The electrical bay of a countertop food cutter is open at the back, and needs a closure that depot staff can take off.

Datum: x from the machine's middle, z up from the counter, y rearward from the wall flanges' rear faces.

- The flanges hold M4 nuts at x = ±140, z = 90, 235 and 380.
- Side housings stand at x = ±150. The base closes everything up to z = 70.
- The housings' roofs fall rearward at 21° from y = −52.5, z = 464. Close this slope too, from y = −45 back.
- About 55 W turns to heat inside while the machine runs, some 5 s at a time. It must get out, and fingers must not get in.
- An earth lead arrives near x = 20, z = 80 and must be bonded to the piece.
- Wet kitchen, wiped daily.
- 1,500 a year.

One piece has to close two faces, the upright back and the sloping roof. A single 69° bend in sheet does that, so the panel is laser-cut, louvred and braked from 1.5 mm galvanised steel, then powder-coated against the wet kitchen.

It is 299 mm wide, which leaves 0.5 mm to each housing. Its foot is at z = 70.5, just above the base. The roof flange runs forward to y = −48, past the required −45.

Six 4.5 mm holes match the flange nuts, so six screws free the panel.

For the heat there are two rows of three louvres, one above the other, with the middle one's lip at z = 105 and 290. Cool air enters low and warm air leaves high. Each louvre is 120 mm long between its sloping ends but open by only 3 mm, too narrow for a finger.

Plain slots don't keep water out: a splash or a wet cloth can send it through them, down onto the mains inlet and the power supply. So the louvres are pressed outward and open only at the bottom, and water runs down over them. They give 3 × 120 × 3 = 1,080 mm² a row, as much as ten slots of 36 × 3 mm. For a clear 3 mm past the sheet's own 1.5 mm, they stand 4.5 mm out of the panel. One press tool shears and forms each in a stroke, before the panel is bent.

A 4 mm hole at x = 20, z = 79 takes a pressed-in earth stud, right where the lead arrives. Its seat is kept free of paint, since the coat would insulate it.

CAD program (FreeCAD, mm):

```python
"""Rear panel. Inner face at y = 0."""

import math
import FreeCAD as App
import Part
from FreeCAD import Vector

SIDES = (-1, 1)  # left, right
CLEAR = {3: 3.4, 4: 4.5, 5: 5.5, 6: 6.6}  # clearance holes


def sin(degrees):
    return math.sin(math.radians(degrees))


def cos(degrees):
    return math.cos(math.radians(degrees))


def step(point, length, angle):
    """The point that lies so far from another, at that angle from the first axis."""
    return point[0] + length * cos(angle), point[1] + length * sin(angle)


def meet(a, angle_a, b, angle_b):
    """Where two lines cross, each given by a point and an angle."""
    return step(a, ((b[0] - a[0]) * sin(angle_b) - (b[1] - a[1]) * cos(angle_b)) / sin(angle_b - angle_a), angle_a)


PEAK = (75.5, 464)
ROOF_ANGLE = 21
WALL_REAR = 128
BASE_REAR_Z = 70
PANEL_T, PANEL_HALF, PANEL_PROUD, PANEL_FRONT = 1.5, 149.5, 1.2, 80
PANEL_SCREWS = [(side * 140, z) for side in SIDES for z in (90, 235, 380)]
VENT_L, VENT_GAP, VENT_H, VENT_LIP, VENT_END, VENT_PITCH, VENT_ZS = 120, 3, 12, 2, 10, 18, (105, 290)  # louvres: opening, height, flat at the lip, sloping ends; z of the middle lips
PANEL_STUD = (20, 79)

PANEL_FOOT = BASE_REAR_Z + 0.5
PANEL_END = meet((PEAK[0] - WALL_REAR, PEAK[1] + PANEL_PROUD), -ROOF_ANGLE, (PANEL_FRONT - WALL_REAR, 0), 90)

# the bent sheet, from the ends and corners of its inner and outer faces
inner_end, outer_end = (step(PANEL_END, side * PANEL_T / 2, 90 - ROOF_ANGLE) for side in SIDES)
inner_corner = meet(inner_end, -ROOF_ANGLE, (0, 0), 90)
outer_corner = meet(outer_end, -ROOF_ANGLE, (PANEL_T, 0), 90)
section = [(0, PANEL_FOOT), (PANEL_T, PANEL_FOOT), outer_corner, outer_end, inner_end, inner_corner]
points = [Vector(-PANEL_HALF, y, z) for y, z in section]
sheet = Part.Face(Part.makePolygon(points + points[:1])).extrude(Vector(2 * PANEL_HALF, 0, 0))
for corner, radius in ((inner_corner, PANEL_T), (outer_corner, 2 * PANEL_T)):
    middle = Vector(0, *corner)
    bend = [e for e in sheet.Edges if e.CenterOfMass.distanceToPoint(middle) < 0.01]
    sheet = sheet.makeFillet(radius, bend)

holes = [Part.makeCylinder(CLEAR[4] / 2, PANEL_T, Vector(x, 0, z), Vector(0, 1, 0)) for x, z in PANEL_SCREWS]
holes.append(Part.makeCylinder(4 / 2, PANEL_T, Vector(PANEL_STUD[0], 0, PANEL_STUD[1]), Vector(0, 1, 0)))
sheet = sheet.cut(holes)

# louvres: the sheet is sheared along their lips and pushed outward
louvre = Part.makeWedge(
    -VENT_L / 2 - VENT_END, 0, 0, 0, -VENT_L / 2,
    VENT_L / 2 + VENT_END, VENT_GAP + PANEL_T, VENT_H, VENT_LIP, VENT_L / 2,
)
lips = [z + k * VENT_PITCH for z in VENT_ZS for k in (-1, 0, 1)]
sheet = sheet.fuse([louvre.translated(Vector(0, PANEL_T, z)) for z in lips]).removeSplitter()
sheet = sheet.cut([louvre.translated(Vector(0, 0, z)) for z in lips])

result = sheet
Part.show(result)
```
